- Purpose: a separate band in a contrasting colour across the front of a toy robot's waist. It carries no load beyond a child's fingers.
- Datum: trunk seam z = 0 (z forward), centre line x = 0, hip axis y = 136; mm.
- It lies on the chest, an oval with half width and depth of 22 and 18.5 at y = 151.5, 26.5 and 21.3 at y = 160, 30.5 and 22.8 at y = 166.
- Below it a belt swells to 26.8 and 21.6 at y = 151.5 to 155, and falls back to 24 and 19 at y = 157.5.
- In the middle a shield, 27 wide at most, stands forward to z = 24; it ends at y = 158, and its rim is bevelled by 3. A flat seat cut into it at z = 22 widens from 7.8 at y = 151.6 to 10.9 at y = 157.1, where the bevel ends it.
- Above the seat stands a button's hexagonal boss, centred at y = 166.8, with two corners level with its centre. It is 17.2 over sharp corners at its foot, z = 16, and tapers to about 15.6 over the rounded ones at z = 22.5.
- Two 2.4 sockets at (±11, 162.4), open forward, run back to z = 16.5.
- It must stay in front of the seam. Yearly need: 60,000.

A second colour with a crisp edge is easiest as its own moulding, so this is a thin ABS band that follows the chest. It is 1.1 mm thick and lies 0.1 mm off the surface, so small errors in either piece do not make it rock.

The band spans y = 152 to 166.4. In the middle a tongue 1.2 mm thick fills the flat seat, and the upper edge is cut round the lower end of the button's boss with 0.15 mm of air. Above y = 161.2 the gap beside the boss is wider, from 0.5 to about 1.2 mm. The ends wrap round the waist but stop at z = 9. That keeps them clear of the seam, and lets a mould that opens along z release the curve; its parting follows the waist.

Two pegs of 2.34 mm point straight back into the 2.4 mm sockets. The 0.06 mm between them is for glue, so no fastener shows.

The model, in build123d:

```python
"""Waist trim."""

import math
from functools import cache
from build123d import *

DRAFT = 1
BORE_DRAFT = 0.6
SKIN_DRAFT = 2.5
END_DRAFT = 1
PILOT = 1.85
PEG = 2.4
GLUE_PLAY = 0.06
CHEST_ROWS = [(151.5, 22, 18.5, 16), (160, 26.5, 21.3, 19), (166, 30.5, 22.8, 21), (174, 34.5, 23.8, 23), (182, 36, 24.2, 24), (190, 35.5, 23.6, 24),
              (198, 32, 21.4, 22.5), (204, 27, 17.8, 19), (208, 22, 13, 14)]
CHEST_FULL = 2.7
BELT_ROWS = [(149, 24, 18.7, 16), (151.5, 26.8, 21.6, 18.6), (155, 26.8, 21.6, 18.6), (157.5, 24, 19, 16.5)]
SHIELD, SHIELD_TOP = [(7.5, 129.5, 3), (13, 137, 4), (13.5, 150, 4), (10, 158, 2)], 24
TONGUE_SEAT, TONGUE_DEPTH = [(3.9, 151.6), (6, 159)], 22  # for the waist trim
POWER_AT = 166.8
POWER_BOSS_R = 8.6
POWER_TOP = 25.6
TRIM = [(3.7, 152), (5.6, 158.6), (11, 158.8), (14, 156.4), (21, 155.8), (26.4, 156.4), (26.4, 159.9), (21, 159.4), (15.5, 160.2), (14.8, 164.2), (13, 166.4), (9, 166.4), (5.4, 161.2)]
TRIM_T, TRIM_FOOT, TRIM_PEGS = 1.1, 9, [(-11, 162.4), (11, 162.4)]


def slope(degrees):
    return math.tan(math.radians(degrees))


def polar(at, radius, degrees):
    return at[0] + radius * math.cos(math.radians(degrees)), at[1] + radius * math.sin(math.radians(degrees))


def symmetric(points):
    """The whole outline from its right half, which runs upward."""
    return points + [(-p[0], *p[1:]) for p in reversed(points) if p[0]]


def contour(points, z=0, inset=0):
    """A closed outline through corners (x, y, radius), counter-clockwise, set in by inset."""
    corners, bends = [Vector(p[0], p[1], z) for p in points], []
    for k, corner in enumerate(corners):
        a, b = (corner - corners[k - 1]).normalized(), (corners[(k + 1) % len(corners)] - corner).normalized()
        turn, inward = math.atan2(a.cross(b).Z, a.dot(b)), Vector(0, 0, 1).cross(a + b).normalized()
        corner, r = corner + inward * (inset / math.cos(turn / 2)), points[k][2] if len(points[k]) > 2 else 0
        r = r and max(r - math.copysign(1, turn) * inset, 0.2)
        leg = r * abs(math.tan(turn / 2))
        bends.append((corner - a * leg, corner + inward * math.copysign(r / math.cos(turn / 2) - r, turn), corner + b * leg, r))
    edges = []
    for k, (start, middle, end, r) in enumerate(bends):
        if r:
            edges.append(Edge.make_three_point_arc(start, middle, end))
        following = bends[(k + 1) % len(bends)][0]
        assert (following - end).dot(corners[(k + 1) % len(bends)] - corners[k]) > 0, f"no room for the radii after {points[k]}"
        edges.append(Edge.make_line(end, following))
    return Wire(edges)


def prism(points, z0, z1, inset=0, draft=DRAFT, bevel=0):
    """An outline drawn from z0 to z1, narrowing by the draft; bevel chamfers the far edge."""
    lean, way = slope(draft) * abs(z1 - z0), math.copysign(1, z1 - z0)
    levels = [(z0, 0), (z1 - way * bevel, lean), (z1, lean + bevel)] if bevel else [(z0, 0), (z1, lean)]
    return Solid.make_loft([contour(points, z, inset + more) for z, more in levels], ruled=True)


def cone(a, b, d0, d1=None):
    """A cylinder or cone from point a to point b."""
    run = Vector(b) - Vector(a)
    seat = Plane(a, x_dir=(0, 0, -1), z_dir=run) if abs(run.Z) < 1e-6 else Plane(a, z_dir=run)
    return Solid.make_cylinder(d0 / 2, run.length, seat) if d1 in (None, d0) else Solid.make_cone(d0 / 2, d1 / 2, run.length, seat)


def post(at, d, z0, z1, draft=BORE_DRAFT):
    """A boss, peg or core pin that measures d at z0 and widens toward z1 (narrows, if the draft is negative)."""
    return cone((*at, z0), (*at, z1), d, d + 2 * slope(draft) * abs(z1 - z0))


def even(rows, count):
    """Rows at even steps, on curves that pass through the given ones and never overshoot them."""
    steps = [math.hypot(b[0] - a[0], max(abs(v - u) for u, v in zip(a[1:4], b[1:4]))) for a, b in zip(rows, rows[1:])]
    rates = [[(v - u) / h for u, v in zip(a, b)] for a, b, h in zip(rows, rows[1:], steps)]
    slopes = [rates[0], *([2 * p * q / (p + q) if p * q > 0 else 0 for p, q in zip(a, b)] for a, b in zip(rates, rates[1:])), rates[-1]]
    out = []
    for i in range(count):
        s, k = i * sum(steps) / (count - 1), 0
        while k < len(steps) - 1 and s > steps[k]:
            s, k = s - steps[k], k + 1
        t, h = s / steps[k], steps[k]
        out.append([(1 + 2 * t) * (1 - t) ** 2 * a + t * (1 - t) ** 2 * h * p + t * t * (3 - 2 * t) * b + t * t * (t - 1) * h * q
                    for a, b, p, q in zip(rows[k], rows[k + 1], slopes[k], slopes[k + 1])])
    return out


def oval_section(spot, x0, x1, low, high, n, taper=0):
    """Half an oval from x1 over to x0; n is 2 for an ellipse, 4 for a full shape; taper lowers it toward x1."""
    middle, half, tall = (x0 + x1) / 2, (x1 - x0) / 2, high - low
    lean, points = slope(SKIN_DRAFT) * tall, []
    for k in range(13):
        c, s = math.cos(k * math.pi / 12), math.sin(k * math.pi / 12)
        reach = (abs(c) ** n + abs(s) ** n) ** (-1 / n)
        points.append(spot(middle + (half - lean * s * reach) * c * reach, low + tall * s * reach * (1 - taper * c * reach)))
    step = tall * slope(15)
    ways = [(spot(x1 - lean, high) - points[0]).normalized() * step, (points[-1] - spot(x0 + lean, high)).normalized() * step]
    return Wire([Edge.make_spline(points, ways, parameters=list(range(13)), scale=False), Edge.make_line(points[-1], points[0])])


def box_section(spot, x0, x1, low, high, r):
    """Half a box from x1 over to x0, its two corners rounded to r."""
    lean, edges = slope(SKIN_DRAFT), []
    for x, way in ((x1, -1), (x0, 1)):
        edge = lambda z, inward=0: spot(x + way * (lean * (z - low) + inward), z)
        edges.append([Edge.make_line(edge(low), edge(high - r)), Edge.make_bezier(edge(high - r), edge(high - 0.45 * r), edge(high, 0.45 * r), edge(high, r))])
    (up, over), (down, back) = edges
    return Wire([up, over, Edge.make_line(over @ 1, back @ 1), back.reversed(), down.reversed(), Edge.make_line(down @ 0, up @ 0)])


def hull(rows, inset=0, section=oval_section, count=0, open_ends=(0, 0), end_draft=END_DRAFT):
    """One half of a sculpted body, lofted along y through rows (y, x0, x1, height, fullness or corner radius).
    inset gives the room inside; count smooths the rows to that many, else they meet in creases; a room runs out past an open end."""
    rows = even(rows, count) if count else [list(r) for r in rows]
    if inset:
        lean = lambda k, i: max(min(math.hypot(1, (b[i] - a[i]) / (b[0] - a[0])), 3) for a, b in zip(rows[max(k - 1, 0):k + 1], rows[max(k - 1, 0) + 1:k + 2]))
        rows = [[r[0], r[1] + inset * lean(k, 1), r[2] - inset * lean(k, 2), r[3] - inset * lean(k, 3), max(r[4] - inset, 0.8) if section is box_section else r[4]]
                for k, r in enumerate(rows)]
        for way, is_open in zip((1, -1), open_ends):
            rows = rows[::way]
            end = rows[0][0] + way * (-inset if is_open else inset)
            while way * (rows[1][0] - end) < 0.3:
                rows = rows[1:]
            share = (end - rows[0][0]) / (rows[1][0] - rows[0][0])
            rows = ([[end] + [a + (b - a) * max(share, 0) for a, b in zip(rows[0][1:], rows[1][1:])]] + rows[1:])[::way]
        rows = even(rows, count) if count else rows
    middle, half = (rows[0][0] + rows[-1][0]) / 2, (rows[-1][0] - rows[0][0]) / 2
    spots = [lambda x, z, y=r[0]: Vector(x, y - z * slope(end_draft) * (y - middle) / half, z) for r in rows]
    return Solid.make_loft([section(spot, r[1], r[2], -1 - inset / 2, r[3], r[4]) for spot, r in zip(spots, rows)], ruled=not count)


def crest(body, at):
    """The least height of a body's surface at four points round a spot, on a circle of diameter PILOT."""
    rays = [Axis((*polar(at, PILOT / 2, angle), 0), (0, 0, 1)) for angle in (10, 100, 190, 280)]
    return min(max(point.Z for point, _ in body.find_intersection_points(ray)) for ray in rays)


def hexagon(r, at=(0, 0), corner=0):
    return [(*polar(at, r, 60 * k), corner) for k in range(6)]


def even_hull(rows, back, inset, last, section=oval_section, count=0):
    return hull([(row[0], -row[1], row[1], row[2 + back], last) for row in rows], inset, section, count)


@cache
def chest_skin(back, inset=0):
    return even_hull(CHEST_ROWS, back, inset, CHEST_FULL, count=14)


def shield(inset=0):
    return prism(symmetric(SHIELD), 12, SHIELD_TOP - inset, inset - 0.3, bevel=3 - inset / 2)


def power_boss(inset=0):
    return prism(hexagon(POWER_BOSS_R, (0, POWER_AT), 1.8), 16, POWER_TOP - inset, inset, 4, 1.2)


def trim_bed(grow=0):
    """What the waist trim lies on: the waist, the belt, the power button's boss and the shield."""
    tongue = prism(symmetric(TONGUE_SEAT), TONGUE_DEPTH + 0.1 + grow, 30, 0.1 + grow, -DRAFT)
    return [chest_skin(False, -0.1 - grow), even_hull(BELT_ROWS, False, -0.1 - grow, 3), power_boss(-0.15 - grow), shield(-0.15 - grow) - tongue]


with BuildPart() as trim:
    add(chest_skin(False, -0.1 - TRIM_T))
    add(prism(symmetric(TONGUE_SEAT), 15, SHIELD_TOP - 0.7, -0.3))
    add(prism(symmetric(TRIM), TRIM_FOOT, 30, draft=0), mode=Mode.INTERSECT)
    add(trim_bed(), mode=Mode.SUBTRACT)
    add([post(at, PEG - GLUE_PLAY, 18, crest(chest_skin(False), at) + 0.7, 0) for at in TRIM_PEGS])

result = trim.part
```
